This part holds a kerosene burner's spray nozzle and feeds it air and fuel separately. Positions run rearward from the face under the nozzle's hexagon.

- Nozzle: 9/16-24 UNEF male thread on an 8 mm long shank. Its 4 mm fuel stem reaches 27 mm. A 4 × 2 mm O-ring on the stem parts air from fuel; a spring and 9 mm washers press it rearward from 22.1 mm.
- Burner head: a 3 mm plate, front face at 4 mm, with a 21.4 mm hole and notches 28 mm across and 6.6 mm wide. Its front has 0.5 mm ramps. The part twists 40° to lock. An O-ring of 21 × 2 mm behind the plate, squeezed to 1.6 mm, takes up play.
- Two hoses of 5 mm bore come from below, the fuel hose at 32 mm.
- Spark plug: seat 16 mm above the axis, one ST4.2 screw at 31 mm.
- Air at up to 37 kPa; kerosene; 90 °C; 60,000 a year.

Passages, lock and hose tails in one piece call for moulding. PPS with 40% glass stands kerosene and keeps its size at 90 °C.

The bore steps down from front to rear. First comes the thread, tapped after moulding, then an air room, where the air tail enters at 16 mm. Next is a 7.4 mm pocket for the small O-ring, then the fuel passage, met by the fuel tail at 32 mm. The pocket leaves 1.7 mm round the stem for a 2 mm ring, a squeeze of 15%, and a widened mouth leads the ring in.

Two lugs, 27 mm across and 3.5 mm thick, pass the notches and climb the ramps. A 26 mm collar at 8.6 mm presses the large O-ring on the plate's other side.

The hose tails are 5.6 mm with a barb and a 3 mm bore. Opposite them, a 9 mm boss takes the plug's screw in a 3.4 mm pilot hole. Every passage is straight, so plain side cores form it.

The model, in CadQuery:

```python
"""Nozzle adaptor."""

import cadquery as cq

HEAD_T = 3
ADAPTOR_D = 21
ADAPTOR_LUG = (27, 6)
ADAPTOR_LUG_T = 4
ADAPTOR_RAMP = 0.5
ADAPTOR_L = 39
ADAPTOR_SET = 1.6
AIR_BARB, FUEL_BARB, BARB_D, BARB_BORE, BARB_END = 16, 32, 5.6, 3, 28
PLUG_SEAT = 16
PLUG_SCREW = 31
PLUG_PILOT = (3.4, 4.3)
NOZZLE_THREAD = 14.29
NOZZLE_PITCH = 1.058
NOZZLE_BACK = 8
STEM_D = 4
STEM_STEP = 11.5
WASHER_T, SEAL_SPRING, SEAL_GROOVE = 0.8, (0.7, 6.4, 9), (7.4, 2.3)  # spring: wire, outside, fitted length
SEAL_SEAT = STEM_STEP + 2 * WASHER_T + SEAL_SPRING[2]


def turned(*profile):
    """A round body from its (radius, z) corners."""
    return cq.Workplane("XZ").polyline(profile).close().revolve(360, (0, 0, 0), (0, 1, 0))


def rod(d, z0, z1):
    return turned((0, z0), (d / 2, z0), (d / 2, z1), (0, z1))


def barb(root, end):
    """A hose tail for a 5 mm bore, along z."""
    r = BARB_D / 2
    return turned((0, root), (r, root), (r, end - 6), (r + 0.4, end - 5), (r - 0.4, end), (0, end))


def sideways(body, z, angle):
    """Lay a body along -y (angle 90) or +y (angle -90) at height z."""
    return body.rotate((0, 0, 0), (1, 0, 0), angle).translate((0, 0, z))


def adaptor_bore(thread):
    groove, depth = SEAL_GROOVE
    r, fuel = (NOZZLE_THREAD - NOZZLE_PITCH) / 2, STEM_D / 2 + 0.4
    return turned((0, 0), (thread / 2, 0), (thread / 2, NOZZLE_BACK + 2), (r, NOZZLE_BACK + 2), (r - 0.15, SEAL_SEAT), (groove / 2 + 0.4, SEAL_SEAT),
                  (groove / 2, SEAL_SEAT + 0.9), (groove / 2, SEAL_SEAT + depth), (fuel, SEAL_SEAT + depth), (fuel - 0.15, ADAPTOR_L - 3), (0, ADAPTOR_L - 3))


def adaptor_ports():
    """The passages through the two hose tails."""
    port = turned((0, 0), (BARB_BORE / 2 - 0.3, 0), (BARB_BORE / 2, BARB_END), (0, BARB_END))
    return sideways(port, AIR_BARB, 90).union(sideways(port, FUEL_BARB, 90))


thread = NOZZLE_THREAD

r, collar = ADAPTOR_D / 2, ADAPTOR_LUG_T + HEAD_T + ADAPTOR_SET
body = turned((0, 0), (r, 0), (r, collar), (r + 2.5, collar + 0.05), (r + 2.5, collar + 2.4), (r - 1, collar + 3), (r - 1, SEAL_SEAT + 1),
              (5.5, SEAL_SEAT + 4), (5.5, ADAPTOR_L - 1.5), (4, ADAPTOR_L - 0.1), (0, ADAPTOR_L))
lugs = (
    cq.Workplane("XY")
    .rect(*ADAPTOR_LUG)
    .extrude(ADAPTOR_LUG_T - ADAPTOR_RAMP)
    .edges("|Z")
    .fillet(0.8)
)

result = (
    body.union(lugs)
    .union(sideways(barb(0, BARB_END), AIR_BARB, 90))
    .union(sideways(barb(0, BARB_END), FUEL_BARB, 90))
    .union(sideways(rod(9, 0, PLUG_SEAT), PLUG_SCREW, -90))
    .cut(sideways(rod(*PLUG_PILOT, PLUG_SEAT), PLUG_SCREW, -90))
    .cut(adaptor_bore(thread))
    .cut(adaptor_ports())
)
```
